This pivot joins the lower link of a row unit to its head, and a hand-turned hook swings on the same axis, outside the head.

Across the axis, the head is a channel 96 mm wide outside with flanges 5 thick. The right flange has a 16 mm hole, the left one 12.5. Between them turns the link's tube, 85 long over two dry bushes of 16 bore and 17 length. Outside the right flange come a washer of 3, the hook of 5 with a 16.3 hole, and a wave washer that must be pressed to 0.7 to hold the hook where it is put.

The link pushes or pulls with up to 5.5 kN while it swings 35 degrees each way, in dust and wet. The flanges must not pinch the tube. Annual need: 160.

One pin has to do two things: keep the flanges apart and press the wave washer by a set amount. A shoulder bolt does both, whatever the fitter's strength.

The shank is 15.94, for the 16 bushes. It passes the hook stack and the right flange and stops against the inside of the left one: 3 + 5 + 0.7 + 96 − 5 = 99.7 long. An M12 end goes through the 12.5 hole, and a lock nut clamps only that flange. The tube keeps 1 of play, and the wave washer gets its 0.7. The thread part is 22 long, enough for the flange and a full lock nut.

The weakest section is the 9.2 relief behind the shoulder. Half the load, 2.75 kN on 66 mm², is 41 MPa in shear, easy for C45. Each bush sees 2.75 kN / (16 × 17) = 10 MPa.

I turn it from 22 hexagon bar, so the head needs no milling, and zinc plate it.

The part in build123d (millimetres):

```python
"""Hook pin."""

from math import radians, tan
from build123d import *

CHANNEL_W = 96
CHANNEL_T = 5
PIVOT_D = 16
LIFT_HOOK_T = 5
LIFT_HOOK_STACK = 3 + LIFT_HOOK_T + 0.7  # a washer, the hook and a pressed wave washer
PITCH = {3: 0.5, 4: 0.7, 5: 0.8, 6: 1, 8: 1.25, 10: 1.5, 12: 1.75, 16: 2, 20: 2.5}


def outline(*corners):
    """A face through corners (u, v) or (u, v, radius)."""
    points, edges, ends = [Vector(*c[:2]) for c in corners], [], []
    for k, corner in enumerate(corners):
        here = points[k]
        back, ahead = (points[k - 1] - here).normalized(), (points[(k + 1) % len(points)] - here).normalized()
        reach = corner[2] / tan(radians(back.get_angle(ahead) / 2)) if len(corner) > 2 else 0
        ends.append((here + back * reach, here + ahead * reach, -back))
    for k, (start, end, heading) in enumerate(ends):
        if (start - ends[k - 1][1]).length > 1e-6:
            edges.append(Edge.make_line(ends[k - 1][1], start))
        if (end - start).length > 1e-6:
            edges.append(Edge.make_tangent_arc(start, heading, end))
    face = Face(Wire(edges))
    return face if face.normal_at().Z > 0 else -face


def turned(*corners):
    """The half section (radius, z) of a round piece."""
    return Plane.XZ * outline(*corners)


def hexagon(flats, z=0):
    with BuildSketch(Plane.XY.offset(z)) as section:
        RegularPolygon(flats / 2, 6, major_radius=False)
    return section.sketch


d = PIVOT_D
shank = CHANNEL_W - CHANNEL_T + LIFT_HOOK_STACK
thread = 12
reach = 22
flats = 22

r, t, root, head = d / 2 - 0.03, thread / 2, thread / 2 - 0.8 * PITCH[thread], 0.4 * flats
relief, tip = -shank - 1.6 * PITCH[thread], -shank - reach
with BuildPart() as bolt:
    extrude(hexagon(flats), head)
    revolve(turned((0, head), (flats / 2, head), (flats, head - flats / 2), (flats, 0), (0, 0)), mode=Mode.INTERSECT)
    revolve(turned((0, 0), (r, 0), (r, 0.3 - shank), (r - 0.3, -shank), (root, -shank), (root, relief), (t, relief), (t, tip + t - root), (root, tip), (0, tip)))

result = bolt.part
```
